What we need is the housing of a small swivel between a hoist's rope and the tool hanging below. It carries 851 N and turns freely under load. Heights count upward from its lower face.

A plug with an M26 x 1 thread, 8 mm long, and a 30 mm head screws in from below and carries the tool; a 3 mm spring pin across it at 4.8 mm must lock it. A 10 mm stem comes in from above. On it sits a round nut, 20 mm across, from 10 to 19 mm. Between nut and housing lies a 51100 thrust bearing, 10 x 24 x 9 mm, from 19 to 28 mm; its upper washer belongs to the housing, and the lower one, 23.6 mm across, turns with the stem. The nut is locked by a 3 mm cross pin at 13 mm, driven in and inspected with the nut in place. Indoors, 60 a year.

Thread and bearing seat must be in line, so the housing is turned from C45 bar in one holding, open below and with a roof on top. The outside is 30 mm, flush with the plug's head.

From below, the bore has the M26 x 1 thread for 10 mm, then 25 mm in diameter up to 22 mm, so nut and lower washer turn free. From there to 28 mm it is 24 mm and centres only the upper washer. The roof is 3 mm thick with a 10.5 mm hole for the stem. The balls press 3.5 mm inside its rim: 851 N x 3.5 mm round 75 mm of rim is about 26 MPa. At the thread, less the pin's holes, 164 mm² carries about 5 MPa.

A 3 mm hole right across at 4.8 mm takes the plug's pin. It is drilled through body and plug together, once the plug is screwed home, as holes drilled separately would not line up. The model still has this hole already cut in the body. At 13 mm two 4 mm windows let the nut's pin be driven and seen. This 3 mm spring pin is 3.3 to 3.5 mm across until it is driven, so in a 3.5 mm window the largest pins would have no clearance and could stick; 4 mm leaves them 0.5 mm. The body is blackened.

CAD program (CadQuery, mm):

```python
"""Swivel body."""

import cadquery as cq

M26F = (26, 1)
swivel_steps, swivel_lead = [(30, 0, 31)], 0.4
swivel_bore = [(M26F[0], 0, 10), (25, 10, 22), (24, 22, 28), (10.5, 28, 31)]
lock_pin_d, eye_pin_z, nut_pin_z, pin_window = 3, 4.8, 13, 4  # ISO 8752; the nut's pin, up to 3.5 across until driven, is driven and seen through the windows
edge = 0.4


def cylinder(d, z0, z1):
    return cq.Workplane("XY", origin=(0, 0, z0)).circle(d / 2).extrude(z1 - z0)


# the outside corners broken
part = cylinder(*swivel_steps[0]).faces("<Z or >Z").edges().chamfer(edge)

# a stepped bore, with a lead-in at either mouth
for step in swivel_bore:
    part = part.cut(cylinder(*step))
for mouth in ("<Z", ">Z"):
    part = part.faces(mouth).edges(cq.selectors.RadiusNthSelector(0)).chamfer(swivel_lead)

for d, z in ((lock_pin_d, eye_pin_z), (pin_window, nut_pin_z)):
    part = part.cut(cq.Workplane("YZ").center(0, z).circle(d / 2).extrude(swivel_steps[0][0], both=True))

result = part
```
